A planer's feed gearbox is shifted by pulling a round rod, 9.92 mm in diameter, through its lid, and this piece guides the rod and holds it in three positions. The lid is 10 mm thick with a reamed 16 mm hole; inside, a fork on the rod pushes a gear whose axis is 77 mm to one side, and the fork's face must be stopped 12 mm short of the lid's inner face when the rod is pulled fully out, perhaps with 100 N. In each position a groove in the rod comes to rest 11 mm outside the lid's outer face, where a bought M6 x 15 screw with a sprung ball has to press into it; everything is greased, and 600 are required a year.

The fork pushes 77 mm off the rod's axis, so the rod tries to tip and jam. With friction of 0.15, the drag in a guide of length L is 2 × 0.15 × 77 / L of the push. At 20 mm that is more than the push itself, and the rod sticks. At 40 mm it is 0.58, and the rod slides. I make the bore 40 mm long and 10 mm in diameter.

The guide is turned from free-cutting steel. Twelve millimetres reach inside the lid, and their end face is the fork's stop. The middle is 16.05 mm in diameter and pressed into the lid. The stop pushes outward against this press fit alone, but 20 MPa of pressure on it holds about 1.2 kN.

Outside, a collar 22 mm in diameter and 18 mm long seats on the lid. It leaves 6 mm of wall round the bore, which is just enough thread for the M6 ball screw, set 11 mm out from the lid.

The part in CadQuery (millimetres):

```python
"""Shift guide. z runs outward along the rod from the gearbox's seat; the lid's faces lie at z = 85 and 95."""

import cadquery as cq

CASE_H = 84
LID_T = 10
GASKET_SQUEEZED = 1
LID_Z = CASE_H + GASKET_SQUEEZED
SHIFT = 18
FORK_Z = 43
FORK_T = 12
DETENT_Z = 106
GUIDE_END = 113

start = FORK_Z + FORK_T + SHIFT
head = LID_Z + LID_T
edge = 0.5

# A stepped shaft, chamfered toward its ends
guide = (
    cq.Workplane("XZ")
    .polyline([
        (0, start),
        (15.6 / 2 - edge, start),
        (15.6 / 2, start + edge),
        (15.6 / 2, LID_Z),
        (16.05 / 2, LID_Z),
        (16.05 / 2, head),
        (22 / 2 - edge, head),
        (22 / 2, head + edge),
        (22 / 2, GUIDE_END - edge),
        (22 / 2 - edge, GUIDE_END),
        (0, GUIDE_END),
    ])
    .close()
    .revolve(360, (0, 0, 0), (0, 1, 0))
    .faces(">Z").workplane(origin=(0, 0, GUIDE_END))
    .hole(10)
)

# Plunger hole, from the bore out through the +Y wall
plunger_hole = cq.Workplane("XZ", origin=(0, 0, DETENT_Z)).circle(6 / 2).extrude(-12)

result = guide.cut(plunger_hole)
```
